Inside a robot's hollow arm, eight M8 screws pull the elbow reducer's output flange against the arm's roof. The heads need a better seat than the roof gives them.

Measured from the elbow axis:
- Roof: aluminium 6063-T6, 10 mm thick here, with Ø9 holes on a 62 mm circle, the first at 22.5°.
- Screws: M8 × 30, heads Ø13, each tightened to about 27 kN. The reducer's threads are 16 mm deep.
- A Ø6 locating pin ends flush with the roof's inner face at 0° on the same circle, and must not be able to creep out.
- A Ø30 opening in the centre gives access to a shaft screw and must stay open.
- It must go in through a Ø86 hole in the arm's floor, on the same axis.

Dry, indoors. Yearly need: 600.

Directly under a head, only the ring between Ø9 and Ø13 would bear, 69 mm². At 27 kN that is 390 MPa, too much for 6063 aluminium. One common steel ring spreads the force. Less its holes it covers about 4,330 mm², or 540 mm² a screw, which brings the average down to 50 MPa.

The outside is Ø84, the most that passes the Ø86 hole with 1 mm to spare all round. The bore is Ø30, like the opening it must leave free.

At 5 mm thick, ring and roof take 15 mm of the 30 mm screw. The other 15 mm sit in the 16 mm thread without bottoming.

The eight Ø9 holes begin at 22.5°, so the ring is solid at 0° and shuts the pin in. It is laser cut from S235 plate and zinc plated.

CAD program (OpenSCAD, mm):

```openscad
// Clamp ring.

$fn = 192;

CLEAR_M8 = 9;

CAP_PASS = 30;
CLAMP_D = 84;
CLAMP_T = 5;
OUT_PCD = 62;
OUT_COUNT = 8;
OUT_START = 22.5;

eps = 0.01;

module circle_of(diameter, count, start = 0) {
    for (k = [0 : count - 1])
        rotate([0, 0, start + 360 * k / count])
            translate([diameter / 2, 0, 0])
                children();
}

module drill(d, depth) {
    translate([0, 0, -eps])
        cylinder(d = d, h = depth + 2 * eps);
}

module clamp(thickness, bore, screw_d) {
    difference() {
        cylinder(d = CLAMP_D, h = thickness);
        drill(bore, thickness);
        circle_of(OUT_PCD, OUT_COUNT, OUT_START)
            drill(screw_d, thickness);
    }
}

clamp(thickness = CLAMP_T, bore = CAP_PASS, screw_d = CLEAR_M8);
```
